The working face of an optical table, on which instruments are screwed down or held by magnets. It is bonded onto a honeycomb core.

1. Size 1,000 x 1,500 mm within 1 mm, since enclosures stand on its edge.
2. M6 threads at 25 mm in both directions. The outer rows are 37.5 mm from the edges.
3. Closed cups, 10 mm in diameter, are glued under every hole.
4. Flat within 0.1 mm over any square metre once bonded.
5. Magnetic bases must hold anywhere.
6. Wiped with isopropanol, with small spills, in clean-room air. No coating that could wear off under instruments.
7. The opposite skin of the panel is 5 mm steel, and both should be about equally stiff.
8. Need: 300 a year.

Magnets rule out the common austenitic stainless grades, and bare carbon steel would rust where it is wiped. Ferritic stainless 430 is magnetic and needs no coating.

At 5 mm it matches the opposite skin and gives each M6 screw over four full turns of thread below its countersink, with no inserts. The borders leave room for 38 x 58 = 2,204 holes. All go straight through, so that taps clear their chips. The cups close them afterwards.

A laser cuts the outline, with 2 mm corner radii. Then a portal mill faces both sides alike, so that the sheet does not bow from one-sided cutting, and drills, countersinks and taps the grid in one clamping to hold the pitch.

A 5 mm sheet cannot stay flat on its own over 1.5 m. The final grinding therefore comes after bonding, when the core holds it and the cups keep coolant out of the panel.

Left sharp, the rim would cut whoever leans on or wipes the table, since it is at hand height. Both its edges are therefore broken by 0.4 mm: the lower one on the mill, the upper one after the grinding, which would sharpen it again. The countersinks are 6.3 mm across in the finished face. At 90 degrees they reach only 0.15 mm down to the thread's full diameter, so the mill cuts them deeper by what the grinding will take.

The model, in build123d:

```python
"""Top skin."""

from build123d import *

TOP_W = 1000
TOP_L = 1500
SKIN_T = 5
TOP_SKIN_R = 2
RIM_BREAK = 0.4  # both edges; the upper one is cut after the grinding
GRID = 25
GRID_THREAD = 6
GRID_SINK = 6.3  # across the countersinks, once the face is ground
BORDER = 37.5
COLUMNS, ROWS = (round((side - 2 * BORDER) / GRID) + 1 for side in (TOP_W, TOP_L))

# One hole with its countersink of 90 degrees, run out beyond both faces
radius, sink = GRID_THREAD / 2, (GRID_SINK - GRID_THREAD) / 2
with BuildPart() as hole:
    with BuildSketch(Plane.XZ):
        Polygon((0, -1), (radius, -1), (radius, SKIN_T - sink), (radius + 2 * sink, SKIN_T + sink), (0, SKIN_T + sink), align=None)
    revolve(axis=Axis.Z)

with BuildPart() as part:
    with BuildSketch():
        RectangleRounded(TOP_W, TOP_L, TOP_SKIN_R)
    extrude(amount=SKIN_T)
    rims = part.edges().group_by(Axis.Z)
    chamfer([*rims[0], *rims[-1]], RIM_BREAK)
    with GridLocations(GRID, GRID, COLUMNS, ROWS):
        add(hole.part, clean=False, mode=Mode.SUBTRACT)

result = part.part
```
